A crewed diving sphere has four lifting points on its upper half. Two carry safety slings that take over if the main sling fails; two stay free for a rescue line.

- Shell: 1075 mm outside radius. All positions count from its centre.
- Each point lies 57° above the equator, in an upright plane through the vertical axis.
- Crane hook: on the vertical axis, 3140 mm above the centre.
- Shackle: 28 mm pin, 43 mm jaw, ears of 60 mm diameter. The ears must stay at least 15 mm off the shell.
- Load: two points share 9.74 t, doubled by waves, which is 99 kN each along the sling.
- Sea water, repeated dives.
- Four a year.

The sling pulls 16° from the vertical while the lug stands square on the shell, 33° the other way. So the lug is pulled 49° off its own axis and must resist bending in its plane.

A flat S355 plate standing in that plane does this. It is laser-cut, its root cut to the shell's radius, then welded on and painted. At 25 mm thick it fits the 43 mm jaw. The hole is 30 mm for the 28 mm pin, in an eye of 42 mm radius: 99,000 / (2 × 27 × 25) = 73 MPa beside the hole.

The hole's centre stands 55 mm off the shell, which leaves 25 mm under the shackle's ears. The root spreads over 10° of the shell, 187 mm. There the bending, 99 kN × sin 49° × 55 mm, gives about 28 MPa.

The model, in CadQuery:

```python
"""Lifting lug. The origin is the shell's centre: x points away from the vertical axis, y is up, and the plate's thickness runs from z = 0."""

import math

import cadquery as cq

HULL_IN, HULL_WALL = 1050, 25
HULL_R = HULL_IN + HULL_WALL
LIFT_ELEVATION = 57
LIFT_RISE = 55
LIFT_BOSS = 42
LIFT_T = 25
LIFT_SPAN = 5
EYE_HOLE = 30

elevation = LIFT_ELEVATION
height = LIFT_RISE
boss = LIFT_BOSS
span = LIFT_SPAN
hole = EYE_HOLE
t = LIFT_T

eye_x = HULL_R + height
eye_end_x = eye_x + boss * math.cos(math.radians(75))
eye_end_y = boss * math.sin(math.radians(75))
root_x = HULL_R * math.cos(math.radians(span))
root_y = HULL_R * math.sin(math.radians(span))

lug = (
    cq.Workplane("XY")
    .transformed(rotate=(0, 0, elevation))
    .moveTo(root_x, -root_y)
    .lineTo(eye_end_x, -eye_end_y)
    .threePointArc((eye_x + boss, 0), (eye_end_x, eye_end_y))
    .lineTo(root_x, root_y)
    .threePointArc((HULL_R, 0), (root_x, -root_y))
    .close()
    .moveTo(eye_x, 0)
    .circle(hole / 2)
    .extrude(t)
)

result = lug
```
